A brass tube full of water at up to 82 °C serves as the handle of a spray valve. It needs a cover for a wet bare hand.

The tube, from its front end: 22 mm across to 19 mm, sloping to 18.2 mm at 23 mm, plain to 127 mm, back to 22 mm at 131 mm. The hose thread starts at 133.5 mm and must stay clear.

- The valve's lever stops on the cover 27.6 mm from the front, 13.5 mm above the tube's axis, with up to 215 N.
- A loose ring of 42 mm bore must pass over cover and squeezed lever together; the lever's back is then 26 mm above the axis.
- The hand must not slip off toward the hose.
- The cover stays on for life. 20,000 a year.

Polypropylene conducts heat poorly and stands hot water and detergent. I mould it round the tube, so it fills the waist and the sloping shoulders lock it lengthwise without glue. Only shrinkage keeps it from turning, so that wants a torque test.

The main diameter is 27 mm, which puts the surface where the lever must stop. The plastic there is 4.4 mm thick over brass. With the lever's back 26 mm above the axis, the two measure 39.5 mm in height and pass the 42 mm ring.

The rear ends in a rounded bead, 29 mm across, against which the hand stops. At the front is a six-sided collar, 27.5 mm across flats and 17 mm long, with 3 mm corner radii. The mould splits through two of its corners, so the flats need no slides. The cover runs from 0.5 to 133.5 mm and leaves the hose thread free. Comfort with 82 °C water is still to be tested. Safety already falls short. The 4.4 mm wall resists heat with 0.29 K·m/W, the air round it with 1.18 (at 10 W/m²K), so in a 20 °C room the wall takes off only 62 x 0.29 / 1.47 = 12 °C. After some minutes' flow the surface nears 70 °C, and skin burns in a ten-minute hold above about 48 °C. To stay at 48 °C the wall would need 1.18 x 34 / 28 = 1.43 K·m/W, five times as much. The lever leaves no room for a thicker one, and even a 1.5 mm skin over air, on ribs that touch a twentieth of the tube, would reach about 50 °C. I find no cover within this brief that is safe in a bare hand at 82 °C, so the lead engineer has to choose: a thermostatic mixing valve in the supply, set to 48 °C at most, or the full 82 °C for hands in insulated gloves only.

The part in OpenSCAD (millimetres):

```openscad
/* Grip. */

$fn = 96;

TUBE_L = 146;
TUBE_SHOULDER = 133.5;
TUBE_D = 22;
TUBE_WAIST = 18.2;
WAIST_FROM = 19;
WAIST_TO = 127;
GRIP_D = 27;
GRIP_FROM = 0.5;
HEX_AF = 27.5;
HEX_L = 17;
HEX_R = 3;
HEX_END_R = 0.8;
BEAD_D = 29;
BEAD_W = 4.5;
BEAD_R = BEAD_W / 2 - 0.1;
TUBE_MIDDLE = [
    [TUBE_D, WAIST_TO + 4],
    [TUBE_WAIST, WAIST_TO],
    [TUBE_WAIST, WAIST_FROM + 4],
    [TUBE_D, WAIST_FROM]
];
eps = 0.01;

// A closed outline of [diameter, z] turned about Z.
module spun(corners) {
    rotate_extrude()
        polygon([for (c = corners) [c[0] / 2, c[1]]]);
}

// Round post at one corner of the hexagon, its lower edge rounded.
module hex_corner() {
    rotate_extrude()
        union() {
            translate([0, HEX_END_R])
                square([HEX_R, HEX_L - HEX_END_R]);
            square([HEX_R - HEX_END_R, HEX_L]);
            intersection() {
                translate([HEX_R - HEX_END_R, HEX_END_R])
                    circle(r = HEX_END_R);
                square([HEX_R, HEX_L]);
            }
        }
}

module collar() {
    corner_r = (HEX_AF / 2 - HEX_R) / cos(30);
    difference() {
        translate([0, 0, GRIP_FROM])
            hull()
                for (a = [30:60:330])
                    translate([corner_r * cos(a), corner_r * sin(a), 0])
                        hex_corner();
        // draft on the end face
        spun([[TUBE_D / 2, GRIP_FROM - 0.5], [2 * TUBE_D, GRIP_FROM - 0.5], [2 * TUBE_D, GRIP_FROM + 1]]);
    }
}

module sleeve() {
    translate([0, 0, GRIP_FROM + HEX_L - eps])
        cylinder(d = GRIP_D, h = TUBE_SHOULDER - BEAD_W / 2 - GRIP_FROM - HEX_L + eps);
}

// end bead
module bead() {
    translate([0, 0, TUBE_SHOULDER - BEAD_W])
        rotate_extrude()
            hull() {
                square([BEAD_D / 2 - BEAD_R, BEAD_W]);
                for (z = [BEAD_R, BEAD_W - BEAD_R])
                    translate([BEAD_D / 2 - BEAD_R, z])
                        circle(r = BEAD_R);
            }
}

module grip_blank() {
    collar();
    sleeve();
    bead();
}

module tube() {
    spun(concat([[0, TUBE_L], [TUBE_D, TUBE_L]], TUBE_MIDDLE, [[TUBE_D, 0], [0, 0]]));
}

// moulded round the tube
difference() {
    grip_blank();
    tube();
}
```
